- Links a drive in a walking robot's shank to the heel, and so tilts the foot.
- Datum: centre of the lower ball. The upper ball is 243 mm straight above it.
- Each end holds a ball socket, 18 mm outside diameter and 5 mm wide, pressed in with its axis across the leg.
- Force: up to 1.2 kN, push and pull, reversing at every step. It comes from 45 N m on a lever that shrinks to 39 mm at the ends of travel.
- The balls let the rod tilt as the foot rolls 30° each way.
- It moves in the open behind the shin, where it can be knocked.
- Needed: 200 a year.

A push of 1.2 kN on a slim bar makes buckling the first question. The bar is 7 mm thick and about 13 wide, with a flute 1.2 mm deep in each face. Across its thin side that leaves about 240 mm⁴, so it buckles at π² × 71,000 × 240 / 243² = 2.8 kN, 2.4 times the load.

The bar bows up to about 6 mm off the line between the balls, most of it near the top. The offset adds bending, and the stress there comes to about 50 MPa, low enough for reversing load in 7075 aluminium.

The eyes have a radius of 12.5 mm, so 3.5 mm of wall surrounds each socket. Both bores have lead-ins on both sides. The rod is flat, so it can be milled from solid in two set-ups; then it is anodised.

The part in build123d (millimetres):

```python
"""Long rod."""

import math
from build123d import *

ANKLE_DRIVES = (243, 163)  # above the ankle: the lengths of the two rods
LEAD_IN = 0.4  # chamfer at the mouth of a seat
X, Y, Z = Vector(1, 0, 0), Vector(0, 1, 0), Vector(0, 0, 1)


def sin(angle):
    return math.sin(math.radians(angle))


def cos(angle):
    return math.cos(math.radians(angle))


def polar(r, angle):
    return r * cos(angle), r * sin(angle)


def outline(corners):
    """A face in XY from corners (u, v) or (u, v, radius); a negative radius is a chamfer."""
    edges, ends = [], []
    for before, corner, after in zip([corners[-1], *corners], corners, [*corners[1:], corners[0]]):
        point = Vector(corner[:2])
        back, on = (Vector(before[:2]) - point).normalized(), (Vector(after[:2]) - point).normalized()
        radius, half = corner[2] if len(corner) > 2 else 0, back.get_angle(on) / 2
        run = radius * cos(half) / sin(half) if radius > 0 else -radius
        middle = point + (back + on).normalized() * (radius / sin(half) - radius) if radius > 0 else None
        ends.append((point + back * run, middle, point + on * run))
    for (start, middle, end), following in zip(ends, [*ends[1:], ends[0]]):
        if (end - start).length > 1e-6:
            edges.append(Edge.make_line(start, end) if middle is None else Edge.make_three_point_arc(start, middle, end))
        if (following[0] - end).length > 1e-6:
            edges.append(Edge.make_line(end, following[0]))
    return Face(Wire(edges))


def hull(*circles):
    """A face in XY like a belt laid anticlockwise round circles (u, v, radius); a negative radius is a hollow."""
    runs, edges = [], []
    for (u0, v0, r0), (u1, v1, r1) in zip(circles, [*circles[1:], circles[0]]):
        angle = math.degrees(math.atan2(v1 - v0, u1 - u0) - math.acos((r0 - r1) / math.hypot(u1 - u0, v1 - v0)))
        runs.append((Vector(u0, v0) + Vector(polar(r0, angle)), Vector(u1, v1) + Vector(polar(r1, angle))))
    for (start, end), following in zip(runs, [*runs[1:], runs[0]]):
        edges.append(Edge.make_line(start, end))
        if (following[0] - end).length > 1e-6:
            edges.append(Edge.make_tangent_arc(end, end - start, following[0]))
    return Face(Wire(edges))


def prism(face, axis, start, end):
    """A sketch drawn out along an axis. Its u and v are y and z for X, x and z for Y, x and y for Z."""
    plane = Plane.YZ if axis == X else Plane.XZ if axis == Y else Plane.XY
    return Solid.extrude(face.moved(Location(plane)).translate(axis * start), axis * (end - start))


def turned(profile, at=(0, 0, 0), way=Z):
    """A solid of revolution from corners (radius, height) or (radius, height, fillet)."""
    return Solid.revolve(outline(profile).moved(Location(Plane.XZ)), 360, Axis.Z).moved(Location(Plane(at, z_dir=way)))


def double_bore(at, way, d, half):
    """A seat right through, with a lead-in at each end."""
    return turned([(0, -half), (d / 2 + LEAD_IN, -half), (d / 2, LEAD_IN - half), (d / 2, half - LEAD_IN), (d / 2 + LEAD_IN, half), (0, half)], at, way)


def join(*solids):
    add(list(solids), clean=False)


def cut(*solids):
    add(list(solids), mode=Mode.SUBTRACT, clean=False)


length = ANKLE_DRIVES[0]
bow = 6

eye, half, top = 12.5, 6.5, length - 40
with BuildPart() as part:
    join(prism(hull((0, 0, eye), (half + 21, 32, -20), (bow - 10 + half, top, 10), (0, length, eye), (bow - half - 20.5, length - 33, -20), (-half - 19, 30, -20)), X, -3.5, 3.5))
    cut(*(double_bore((0, 0, z), X, 18, 3.5) for z in (0, length)))
    cut(*(prism(hull((1.5, 38, 3.2), (bow - 0.5, top - 8, 3.2)), X, *side) for side in ((-4, -2.3), (2.3, 4))))

result = part.part
```
